Please design the plate that carries a robot's rear controls. It stays on the frame when the body shell is lifted off. 200 a year, indoors.

Origin: centre of the panel's face; x right and y up, seen from behind the robot.
- Two 20 mm posts stand 87 mm behind the face, at x = ±125, with M4 screws at y = ±35.
- Brake release (58, 8) and main switch (−63, 8): 22.3 mm holes, each with a standard 3.2 mm key notch upward to 12.95 mm.
- Start button (17, 23): 19 mm. Charge socket (−19, 23): 20 mm.
- Display (0, −20): 66 × 17 mm view, M2 screws on 75 × 31 mm.
- A shroud with a 188 × 88 mm inside frames the face.

Allow for a 150 N hand pull on the brake release. All leads hang behind.

The face must stand 87 mm off the posts and leave room behind for switches and leads. A hat section does that in one piece: a face, two side walls and two feet. I cut it from 1.9 mm 5052-H32 aluminium, bend it four times at a 2 mm inside radius, and powder-coat it.

The inside span is 204 mm and the height 104 mm, so the face fills the shroud's 188 × 88 mm view with its edges hidden. The 34 mm feet cover the posts and take the four M4 screws.

Pulling the brake release with 150 N bends the face most at its own hole: about 5.3 N m on 80 mm of remaining width, near 110 MPa. That is well below this alloy's yield.

Round holes get 0.3 mm of play. The key notches keep switch and handle from turning. Top and bottom stay open for the leads.

The part in CadQuery (millimetres):

```python
"""Rear panel. A hat section with its face on z = 0; it stays on the frame, with all its leads and both release cables."""

import cadquery as cq

PANEL_T = 1.9
THIN_BEND = 2
CLEAR = {2: 2.4, 3: 3.4, 4: 4.5, 5: 5.5, 6: 6.6}  # clearance holes
POST = 20
REAR_POST = (125, 165)
REAR_PANEL, REAR_PANEL_Y, REAR_FOOT, REAR_SCREWS = (204, 104), 262, 34, 70  # on the rear posts, so deep in the body that this lifts off past its controls
RELEASE_AT, MAIN_AT, START_AT, CHARGE_AT, LCD_AT = (58, 8), (-63, 8), (17, 23), (-19, 23), (0, -20)
RELEASE_D = 22
MAIN_D = 22
START_D = 19
CHARGE_D = 20
PANEL_PLAY = 0.3
KEY_NOTCH = (3.2, 12.95)  # IEC 60947-5-1: it keeps a 22 mm device from turning
LCD_WINDOW = (66, 17)
LCD_HOLES = (75, 31)
SIDES = (1, -1)  # right or up, left or down


def grid(dx, dy, at=(0, 0)):
    """The corners of a rectangle, or the ends of a line."""
    return sorted({(at[0] + i * dx / 2, at[1] + j * dy / 2) for i in SIDES for j in SIDES}, reverse=True)


def hat(span, foot, top, base, thickness, radius, width):
    """A bent hat section: inside span, length of the feet, the middle heights of crown and feet, and the inside radius."""
    h = thickness / 2
    inner, outer = span / 2, span / 2 + thickness
    end = inner + h + foot
    right = [
        (outer, top + h),
        (outer, base + h),
        (end, base + h),
        (end, base - h),
        (inner, base - h),
        (inner, top - h),
    ]
    left = [(-x, z) for x, z in reversed(right)]

    def at_bend(edge):
        return abs(edge.Center().x) < outer + h

    return (
        cq.Workplane("XZ")
        .polyline(right + left)
        .close()
        .extrude(width / 2, both=True)
        .edges("|Y and (not (>Z or <Z))")
        .filter(at_bend)
        .fillet(radius)
        .edges("|Y and (>Z or <Z)")
        .filter(at_bend)
        .fillet(radius + thickness)
    )


REAR_DEPTH, REAR_SPOTS = REAR_PANEL_Y - REAR_POST[1] - POST / 2, grid(2 * REAR_POST[0], REAR_SCREWS)

t = PANEL_T
panel = hat(REAR_PANEL[0], REAR_FOOT, -t / 2, t / 2 - REAR_DEPTH, t, THIN_BEND, REAR_PANEL[1])
panel = panel.copyWorkplane(cq.Workplane("XY"))

for at, d in ((RELEASE_AT, RELEASE_D), (MAIN_AT, MAIN_D), (START_AT, START_D), (CHARGE_AT, CHARGE_D)):
    panel = panel.pushPoints([at]).hole(d + PANEL_PLAY)

window = cq.Sketch().rect(*LCD_WINDOW).vertices().fillet(2)

result = (
    panel.pushPoints([RELEASE_AT, MAIN_AT])
    .rect(*KEY_NOTCH, centered=(True, False))
    .cutThruAll()
    .pushPoints([LCD_AT])
    .placeSketch(window)
    .cutThruAll()
    .pushPoints(grid(*LCD_HOLES, LCD_AT))
    .hole(CLEAR[2])
    .pushPoints(REAR_SPOTS)
    .hole(CLEAR[4])
)
```
